In the overload clutch of a large robot joint, two kinds of plate alternate. One kind turns with a central hub; this is one of that kind.

Requirements, all from the common axis:
- The hub's collar is 104 mm inside and 109 outside, with 18 notches through it, each 6 mm wide.
- A gear cup of 102 mm turns inside the collar and must not be touched.
- The bronze plates on both sides have faces from 109.4 to 129 mm.
- The basket round the pack is 129.4 mm inside.
- Five plates share a depth of 5 mm.
- Clamping force is 23 kN; both faces together bring up to 330 N m to the hub.
- The plate must stay flat and smooth, in grease.
- Yearly need: 24.

Both faces rub on bronze, so this plate should be the harder and smoother of the pair. Spring steel strip comes hard, flat and with a good surface at 1 mm, and a laser cuts it to shape without a die.

The ring matches the bronze faces: 109.4 mm inside, 129 outside. That leaves 0.2 mm all round to both hub and basket.

The drive goes inward, through 18 teeth of 5.8 mm in notches of 6. They reach in to 104 mm, flush with the inside of the collar, and so stay 1 mm clear of the gear cup. Each tooth bears on the collar's 2.5 mm wall: 330 / 0.0533 / 18 = 344 N on 2.5 mm² is 138 MPa. Hard steel takes that with a wide margin. The 0.2 mm of side play lets the plate move along the hub as the bronze wears.

CAD program (CadQuery, mm):

```python
"""Root inner plate."""

import cadquery as cq

CUP = 102  # catalogue size
COLLAR, FACE = 109, 129  # the clutch: over its hub's collar, over the plates' faces
LINING_T = 1
CLUTCH_GAP = 0.2
PLATE_TEETH = 18
PLATE_NOTCH = 6


def plate_teeth(d, width):
    """The clutch plates' teeth, or their notches, across that diameter."""
    return (
        cq.Workplane("XY")
        .polarArray(d / 2, 0, 360, PLATE_TEETH)
        .rect(2 * PLATE_NOTCH, width)
        .extrude(LINING_T)
    )


plate = (
    cq.Workplane("XY")
    .circle(FACE / 2)
    .circle(COLLAR / 2 + CLUTCH_GAP)
    .extrude(LINING_T)
    .union(plate_teeth(CUP, PLATE_NOTCH - CLUTCH_GAP))
    .cut(cq.Workplane("XY").circle(CUP / 2 + 1).extrude(LINING_T))
)

result = plate
```
